Bare steel welding wire of 2 to 5 mm has to be gripped and pushed at 4 m/min by rolls on shafts turning at 31.7 rpm. A grooved idler presses the wire onto each roll with about 550 N, and each roll must pass on 200 N of push; a stalled motor puts 11.4 N m on it. The shaft is 12 mm across, with a 4 x 4 x 12 key, and the seat is 16 mm long between shoulder and retaining ring. Flux dust gets in. Two rolls per machine make 400 a year, plus spares for dealers.

Speed sets the size: 4000 / (π × 31.7) = 40 mm.

The idler's groove already centres the wire, so this roll stays cylindrical, and one roll serves every wire from 2 to 5 mm. A groove here would tie it to one size. Pushing 200 N with 550 N of pressure needs a friction of 0.36, more than smooth steel gives reliably, so the rim is to be knurled; the model shows it plain.

A knurl in flux dust wears fast if soft. The roll is therefore bearing steel 100Cr6: turned, knurled and broached, then hardened, with the bore ground last to 12.03 mm so that hardening does not spoil the fit.

It is 15.95 mm wide, which leaves 0.05 mm under the retaining ring. A stalled motor loads the key with 11.4 / 0.006 = 1900 N, about 160 MPa on the 8 x 1.5 mm of its flank that bears. A steel key stands that.

CAD program (build123d, mm):

```python
"""Feed roll."""

import math
from build123d import *

CUT = Mode.SUBTRACT
SMALL_KEYWAY = (4.04, 7.8)
ROLL_D = 40
ROLL_W = 16
ROLL_BORE = 12.03


def outline(*corners):
    """A face on XY through (x, y), or (x, y, radius) where the corner is rounded."""
    ends, edges = [], []
    for before, (x, y, *radius), after in zip(corners[-1:] + corners[:-1], corners, corners[1:] + corners[:1]):
        p = Vector(x, y)
        if not radius or not radius[0]:
            ends.append((p, p))
            continue
        u, v = (Vector(*before[:2]) - p).normalized(), (Vector(*after[:2]) - p).normalized()
        half = math.acos(u.dot(v)) / 2
        a, b = p + u * (radius[0] / math.tan(half)), p + v * (radius[0] / math.tan(half))
        edges.append(Edge.make_three_point_arc(a, p + (u + v).normalized() * (radius[0] / math.sin(half) - radius[0]), b))
        ends.append((a, b))
    edges += [Edge.make_line(a[1], b[0]) for a, b in zip(ends, ends[1:] + ends[:1]) if (a[1] - b[0]).length > 1e-6]
    face = Face(Wire(edges))
    return face if face.normal_at().Z > 0 else -face


def stepped(start, outside, inside=(), edge=0.5):
    """Half the section of a turned piece on XZ, with its edges broken. outside and inside: (diameter, z where it ends), or (diameter, z, diameter there) for a cone."""
    def side(steps):
        z, points = start, []
        for d, to, *cone in steps:
            points += [Vector(d / 2, z), Vector((cone or [d])[0] / 2, to)]
            z = to
        return points
    within = side(inside or [(0, outside[-1][1])])
    ring = side(outside) + within[::-1]
    ring = [p for p, q in zip(ring, ring[1:] + ring[:1]) if (p - q).length > 1e-6]
    corners = []
    for a, p, b in zip(ring[-1:] + ring[:-1], ring, ring[1:] + ring[:1]):
        u, v = (a - p).normalized(), (b - p).normalized()
        broken = edge and p.X > 0 and p not in within[1:-1] and v.cross(u).Z > 0.99 and min((a - p).length, (b - p).length) > 2.8 * edge
        corners += [p + u * edge, p + v * edge] if broken else [p]
    return Plane.XZ * outline(*[(p.X, p.Y) for p in corners])


def block(x, y, z, mode=Mode.ADD):
    """A box between pairs of coordinates."""
    with Locations((sum(x) / 2, sum(y) / 2, sum(z) / 2)):
        Box(abs(x[1] - x[0]), abs(y[1] - y[0]), abs(z[1] - z[0]), mode=mode)


def both(size):
    return (-size, size)


def keyway(width, top):
    """A broached keyway on the +x side of a bore along z."""
    block((0, top), both(width / 2), both(200), CUT)


with BuildPart() as roll:
    revolve(stepped(0, [(ROLL_D, ROLL_W - 0.05)], [(ROLL_BORE, ROLL_W - 0.05)]), Axis.Z)
    keyway(*SMALL_KEYWAY)

result = roll.part
```
